A closed cap over sensor electronics on a motor, which also receives the signal plug. Origin on the motor's pad; x rearward, z away from the motor.
- Base: gasketed rim, hood's edge at z = 8.4; 30 wide from x = -46 to 11.5, 22 wide on to x = 20. Collars 4.6 across at (15, ±7) rise to z = 9.2. In front a step at z = 11.3 carries a 2.5 peg at (-49, 0), 1.8 high. M2.5 x 10 screws come from below: through the collars, with their heads at z = 3.5, and at (-49, ±11.8), with their heads at z = 6.7.
- Inside: board with plug up to z = 19.3, cable loop to z = 30.
- Jack: 16 body with a flat, flange 18.4 x 2, put in from the front and glued. The sealed plug needs an 18.6 bore, 9 deep to the flange's seat, and a 20.2 latch groove 2 to 4 behind the mouth.
- Room: 17 from centre toward +y, but 15.5 toward -y, where the head of the angled power connector turns past at x = -32.5; 51 above the pad. That head strikes the cap at both ends of its turn.
- Plug forces and knocks; IP64; 110 °C; 20,000 a year.

Plug forces should go into the screws, not through a joint, so hood and socket are one A380 casting. A slide in the die forms the nose and the socket's hole. The mill finishes the plug's bore, its latch groove and the front seat.

The walls are 2 mm with 1.5° of draft, and the top lies at z = 41. The tail is solid on each side of its hollow, nearly 8 thick, and so is the block under the socket, 6 high and nearly 8 deep, so pores must be expected in both; the first castings are to be cut open at all four threads. The socket's axis is at 27.5, which lets the jack's cable run back above the board's plug. The collar is 22 across, so 1.7 of wall stands round the bore and 0.9 at the groove. That is its thinnest place. A web and a block join the collar to the base's step, close to where the plug pushes.

Two screws go into that block and two into the tail. The tail has 4.8 seats, 0.8 deep, that drop over the collars. With a 3.0 hole for the peg, they place the hood while the collars limit the gasket's squeeze.

The model, in CadQuery:

```python
"""Module hood. Hood and socket are one casting, screwed down at its nose and its tail."""

import math
import cadquery as cq

DRAFT = 1
CORE_DRAFT = 2
CAST_R = 1
STOCK = 0.5
PITCH = {2.5: 0.45, 3: 0.5, 4: 0.7, 5: 0.8}
LEAD_IN = 0.5
MODULE_W = 30
HOOD_FRONT, HOOD_BACK, HOOD_Z, HOOD_TOP, HOOD_R, HOOD_DRAFT = -46, 11.5, 8.4, 41, 3, 1.5
TAIL_W, TAIL_BACK, TAIL_CROWN, TAIL_TOP = 22, 20, 15, 39
STEP_FRONT = -51.8
STEP_TOP = 11.3
BLOCK_TOP = 17.3
SOCKET_H, SOCKET_D, SOCKET_FRONT, SOCKET_LUG = 27.5, 22, -60, (1.2, 3.4, 2.4)
SOCKET_BORE, LATCH_D, LATCH_SPAN = 18.6, 20.2, (-58, -56)  # the sealed plug's claws snap into this groove
NOSE_SCREW_AT = (-49, 11.8)
HOOD_WALL = 2
HOOD_SCREW_AT = (15, 7)
HOOD_THREAD = 5.7
HOOD_STOP_D, HOOD_STOP_IN, HOOD_PEG, HOOD_PLAY = 4.6, 0.8, (2.8, 1.8), 0.2  # two collars and a peg place the hood on its base
JACK_D = 16
JACK_FLAT = 7
JACK_PLAY = 0.2
JACK_SEAT = -51


def tan(degrees):
    return math.tan(math.radians(degrees))


NOSE_SCREWS = [(NOSE_SCREW_AT[0], side * NOSE_SCREW_AT[1]) for side in (1, -1)]
HOOD_SCREWS = [(HOOD_SCREW_AT[0], side * HOOD_SCREW_AT[1]) for side in (1, -1)]


def turned(*points):
    """A section through (radius, z) points, revolved about Z."""
    return cq.Workplane("XZ").polyline(points).close().revolve(360, (0, 0, 0), (0, 1, 0))


def rounded(width, height, r):
    """A rounded rectangle."""
    return cq.Sketch().rect(width, height).vertices().fillet(r)


def plan(front, back, width, r, z):
    """A rounded rectangle that lies along X."""
    return rounded(back - front, width, r).moved(cq.Location(cq.Vector((front + back) / 2, 0, z)))


def pocket(mouth, depth, draft):
    """The core of a drafted pocket with a rounded floor."""
    return cq.Workplane("XY").placeSketch(mouth).extrude(depth, taper=draft).faces(">Z").edges().fillet(CAST_R)


def drill_depth(d, thread):
    return thread + 3 * PITCH[d]


def tapped(d, thread):
    """A blind tapped hole from z = 0 upward, with its tap drill and point."""
    r, depth = (d - PITCH[d]) / 2, drill_depth(d, thread)
    return turned((0, 0), (d / 2, 0), (d / 2, thread), (r, thread), (r, depth), (0, depth + r * tan(20)))


def drilled(d, depth):
    """A blind hole from z = 0 upward, with its chamfer and the drill's point."""
    r = d / 2
    return turned((0, 0), (r + 0.3, 0), (r, 0.3), (r, depth), (0, depth + r * tan(20)))


def jack_section(play=0):
    """The jack's body with the flat that keys it, seen along the socket."""
    r, flat = (JACK_D + play) / 2, JACK_FLAT + play / 2
    half = math.sqrt(r**2 - flat**2)
    return cq.Sketch().segment((half, flat), (-half, flat)).arc((-half, flat), (0, -r), (half, flat)).assemble()


def across_socket(x):
    """A plane through the socket's axis point at x; it faces the mouth, and its Y points away from the base."""
    return cq.Workplane(cq.Plane(origin=(x, 0, SOCKET_H), xDir=(0, -1, 0), normal=(-1, 0, 0)))


def socket_core():
    """The cored hole of the socket"""
    inside = HOOD_FRONT + HOOD_WALL + 1
    length = inside - JACK_SEAT + STOCK
    play = JACK_PLAY / 2
    wide = jack_section(play + 2 * length * tan(1.5)).moved(cq.Location(cq.Vector(0, 0, length)))
    return across_socket(inside).placeSketch(jack_section(play), wide).loft(ruled=True)


def tail_room():
    """The hollow between the hood's two rear screws"""
    return (
        cq.Workplane("XY")
        .placeSketch(
            plan(0, TAIL_BACK - 2.5, 6.5, 1.5, HOOD_Z),
            plan(0, TAIL_CROWN - 1.5, 4.5, 1.5, TAIL_TOP - HOOD_WALL),
        )
        .loft(ruled=True)
    )


def hood_casting():
    height = HOOD_TOP - HOOD_Z
    body = (
        cq.Workplane("XY")
        .placeSketch(plan(HOOD_FRONT, HOOD_BACK, MODULE_W, HOOD_R, HOOD_Z))
        .extrude(height, taper=HOOD_DRAFT)
        .faces(">Z").edges().fillet(1.8)
    )
    # the narrower, crowned back
    tail_sides = (
        cq.Workplane("XY")
        .placeSketch(plan(-5, TAIL_BACK + 5, TAIL_W, HOOD_R, HOOD_Z))
        .extrude(height, taper=HOOD_DRAFT)
    )
    tail = (
        cq.Workplane("XZ")
        .moveTo(TAIL_CROWN, TAIL_TOP)
        .lineTo(0, TAIL_TOP)
        .lineTo(0, HOOD_Z)
        .lineTo(TAIL_BACK, HOOD_Z)
        .radiusArc((TAIL_CROWN, TAIL_TOP), -130)
        .close()
        .extrude(TAIL_W, both=True)
        .intersect(tail_sides)
        .edges().filter(lambda e: e.Center().x > 5 and e.Center().z > HOOD_Z + 1)
        .fillet(1.5)
    )
    # the block that the front screws go into
    block_h = BLOCK_TOP - STEP_TOP + 0.5
    block = (
        across_socket(HOOD_FRONT + HOOD_R)
        .center(0, STEP_TOP - SOCKET_H - 0.4 + block_h / 2)
        .placeSketch(cq.Sketch().rect(MODULE_W - 0.6, block_h).vertices(">Y").fillet(0.6))
        .extrude(HOOD_FRONT + HOOD_R - STEP_FRONT, taper=DRAFT)
    )
    # web from the block up to the collar
    web_h = SOCKET_H - STEP_TOP - 3
    web = (
        across_socket(HOOD_FRONT + 1)
        .center(0, STEP_TOP - SOCKET_H + 1 + web_h / 2)
        .placeSketch(rounded(SOCKET_D - 3.5, web_h, 0.6))
        .extrude(HOOD_FRONT + 1 - STEP_FRONT, taper=CORE_DRAFT)
    )
    # a lug on each side of the collar
    lugs = (
        across_socket(HOOD_FRONT + 1)
        .placeSketch(rounded(SOCKET_D + 2 * SOCKET_LUG[0], SOCKET_LUG[1], 0.6))
        .extrude(SOCKET_LUG[2] + 1, taper=3)
    )
    collar_l = HOOD_FRONT + 1 - SOCKET_FRONT
    collar = (
        across_socket(HOOD_FRONT + 1)
        .circle(SOCKET_D / 2 - 0.05 + collar_l * tan(DRAFT))
        .extrude(collar_l, taper=DRAFT)
    )
    cavity = pocket(
        plan(HOOD_FRONT + HOOD_WALL, HOOD_BACK - HOOD_WALL, MODULE_W - 2 * HOOD_WALL, 2.2, HOOD_Z),
        height - HOOD_WALL,
        HOOD_DRAFT,
    )
    return (
        body.union(tail)
        .union(block)
        .union(web)
        .union(lugs)
        .union(collar)
        .cut(cavity)
        .cut(tail_room())
        .cut(socket_core())
    )


# the block's seat on the base
seat = cq.Workplane("XY", origin=(HOOD_FRONT - 0.05 - MODULE_W, 0, STEP_TOP - 1)).box(
    MODULE_W, MODULE_W, 1, centered=(False, True, False)
)
nose_holes = (
    cq.Workplane("XY", origin=(0, 0, HOOD_Z))
    .pushPoints(NOSE_SCREWS)
    .circle(1.25)
    .extrude(BLOCK_TOP - HOOD_Z + 1)
)
peg_hole = drilled(HOOD_PEG[0] + HOOD_PLAY, HOOD_PEG[1] + 0.5).translate((NOSE_SCREW_AT[0], 0, STEP_TOP))
stops = (
    cq.Workplane("XY", origin=(0, 0, HOOD_Z))
    .pushPoints(HOOD_SCREWS)
    .circle((HOOD_STOP_D + HOOD_PLAY) / 2)
    .extrude(HOOD_STOP_IN)
)

# the jack's seat, the plug's bore and its latch groove
bore = SOCKET_BORE / 2
latch_front, latch_back = LATCH_SPAN
socket = (
    cq.Workplane("XZ", origin=(0, 0, SOCKET_H))
    .polyline([
        (JACK_SEAT, 0),
        (JACK_SEAT, bore),
        (latch_back, bore),
        (latch_back, LATCH_D / 2),
        (latch_front, LATCH_D / 2),
        (latch_front, bore),
        (SOCKET_FRONT + LEAD_IN, bore),
        (SOCKET_FRONT, bore + LEAD_IN),
        (SOCKET_FRONT, 0),
    ])
    .close()
    .revolve(360, (0, 0, 0), (1, 0, 0))
)

hood = hood_casting().cut(seat).cut(nose_holes).cut(peg_hole)
for x, y in HOOD_SCREWS:
    hood = hood.cut(tapped(2.5, HOOD_THREAD).translate((x, y, HOOD_Z + HOOD_STOP_IN)))
hood = hood.cut(stops).cut(socket)

result = hood
```
